The parcel latch of our delivery hexacopter needs one frame that holds all its parts in line. Fifty a year.

It hangs under a flat deck. The datum is the middle of the deck's underside, y fore and aft, d downward. The deck has 3.4 mm holes at (±10, ±114) and (-22, ±82).

- Two hooks, 4 mm thick, swing in the plane x = 0 on 2.95 mm pins at y = ±136.5, d = 7.5.
- A standard servo turns a crank at y = 0, d = 18.5. Its case is 40.4 × 20 mm, centred at y = -10.1. Its ears seat at x = -19.4, with holes 49.5 × 10 mm apart.
- The crank sweeps a radius of 17.5 mm. Shut, the top of its front eye must rest against a stop at y = -13, d = 13.5.
- A V3 microswitch seats at x = -16, y = 66, d = 32.5.

Each hook pulls down with 40 N in flight, and 155 N once if the parachute opens: that is 1430 N on 11.5 kg, of which the parcel is 2.5 kg on two hooks.

Servo seat, hook pivots, crank stop and switch seat must keep their places to one another, so they are one piece. In nylon powder it prints without supports or tool.

A 2 mm plate lies against the deck, with a slot for the crank's upswing. From it a channel runs out to each hook and ends as its clevis, 12.5 mm wide with a 4.5 mm gap. That leaves the hook 0.25 mm on each side.

The hooks overhang the outer screws by 22.5 mm. At 155 N that is 3.5 N m on a section of 267 mm³, or 13 MPa. Bars 9 mm deep join each outer pair of screws and take the hook's pull. Each of those screws then sees 155 × 54.5 / 32 / 2 = 132 N.

The servo pocket is open below, so the servo goes in with its lead on. A block above the front eye stops the crank. Tapping screws in 2.3 mm holes hold the servo, the switch and the frame itself, so there are no inserts to set.

CAD program (FreeCAD, mm):

```python
"""Release frame. z points up and the deck's underside is at z = 247.5, so d = 247.5 - z.
The nose is toward -y, and +x is to the left."""

import FreeCAD as App
import Part
from FreeCAD import Vector
from math import atan2, cos, degrees, radians, sin

PILOT = 2.3
DECK_Z = 247.5
CRANK_Z = 229
CRANK_R = 13
OVER_CENTRE = 6
EYE_R = 4.5
LEVER_T = 4
PIN_HOLE = 3
HOOK_Y = 136.5
HOOK_Z = 240
HOOK_PIN = (6, -20.5)
LINK_Y = HOOK_Y + HOOK_PIN[0]
LINK_Z = HOOK_Z + HOOK_PIN[1]
DEAD_CENTRE = degrees(atan2(LINK_Z - CRANK_Z, LINK_Y))
CRANK_PINS = [(CRANK_R * cos(radians(a)), CRANK_R * sin(radians(a))) for a in (DEAD_CENTRE - OVER_CENTRE, 180 - DEAD_CENTRE - OVER_CENTRE)]
CLEVIS_GAP = 4.5
CLEVIS_W = 12.5
SERVO_X = -19.4
SERVO_CASE = (40.4, 20)
SERVO_MID = -10.1
SERVO_PITCH = (49.5, 10)
SERVO_HOLES = [(SERVO_MID + i * SERVO_PITCH[0] / 2, j * SERVO_PITCH[1] / 2) for i in (-1, 1) for j in (-1, 1)]
FRAME_SCREWS = [(x, y) for x in (-10, 10) for y in (-114, 114)] + [(-22, -82), (-22, 82)]
SWITCH_AT = (-16, 66, 215)
SWITCH_HX = 22.2  # holes' distance along the body
SWITCH_HY = 10.3  # holes' distance across the body
X = Vector(1, 0, 0)
Z = Vector(0, 0, 1)
SWITCH_SCREWS = [(i * SWITCH_HX / 2, i * SWITCH_HY / 2) for i in (-1, 1)]


def pad(x0, x1, y0, y1, z0, z1):
    corner = Vector(min(x0, x1), min(y0, y1), min(z0, z1))
    return Part.makeBox(abs(x1 - x0), abs(y1 - y0), abs(z1 - z0), corner)


def boss(places, d, length, along=Z):
    """A cylinder from each place, along the given direction."""
    return [Part.makeCylinder(d / 2, length, Vector(*p), along) for p in places]


under, end = DECK_Z - 2, HOOK_Y + 6

strip = pad(-CLEVIS_W / 2, CLEVIS_W / 2, -end, end, under, DECK_Z)
plate = pad(-26.5, 6.5, -87, 87, under, DECK_Z)
plate = plate.makeFillet(4, [e for e in plate.Edges if e.BoundBox.ZLength > 1])
plate = strip.fuse(plate)
plate = plate.cut(pad(-3, 5, -11, 17, under, DECK_Z))  # the crank swings up into this
parts = [plate]

for j in (-1, 1):  # a channel to each hook, ending as its clevis
    channel = pad(-CLEVIS_W / 2, CLEVIS_W / 2, j * 80, j * end, HOOK_Z - 6, under)
    gap = pad(-CLEVIS_GAP / 2, CLEVIS_GAP / 2, j * 80, j * end, HOOK_Z - 6, under)
    pin = boss([(-CLEVIS_W, j * HOOK_Y, HOOK_Z)], PIN_HOLE + 0.2, 2 * CLEVIS_W, X)
    parts.append(channel.cut(gap).cut(pin[0]))

servo = pad(SERVO_X - 8, SERVO_X, SERVO_MID - 29, SERVO_MID + 29, CRANK_Z - 10, under)
servo = servo.cut(pad(SERVO_X - 8, SERVO_X,
                      SERVO_MID - SERVO_CASE[0] / 2 - 0.3, SERVO_MID + SERVO_CASE[0] / 2 + 0.3,
                      CRANK_Z - 11, CRANK_Z + SERVO_CASE[1] / 2 + 0.3))
for hole in boss([(SERVO_X - 8, y, CRANK_Z + z) for y, z in SERVO_HOLES], PILOT, 8, X):
    servo = servo.cut(hole)
parts.append(servo)

y, z = CRANK_PINS[1]
parts.append(pad(-LEVER_T / 2 - 3, LEVER_T / 2 - 0.3, y - 6, y + 0.5, CRANK_Z + z + EYE_R, under))  # stop past centre

sx, sy, sz = SWITCH_AT
switch = pad(sx, sx + 7, sy - 14.5, sy + 14.5, sz - 8.4, under)
switch = switch.cut(pad(sx, sx + 7, sy - 7.5, sy + 7.5, sz - 2, under - 4))
for hole in boss([(sx, sy + y, sz + z) for y, z in SWITCH_SCREWS], PILOT, 7, X):
    switch = switch.cut(hole)
parts.append(switch)

for x, y in FRAME_SCREWS[:2]:
    parts.append(pad(x, -x, y - 4, y + 4, DECK_Z - 9, DECK_Z))  # bars from screw to screw carry the hooks
screws = [(x, y, DECK_Z - 9) for x, y in FRAME_SCREWS]
parts += boss(screws, 8, 9)

frame = parts[0].multiFuse(parts[1:]).removeSplitter()
for hole in boss(screws, PILOT, 9):
    frame = frame.cut(hole)

result = frame.removeSplitter()
Part.show(result)
```
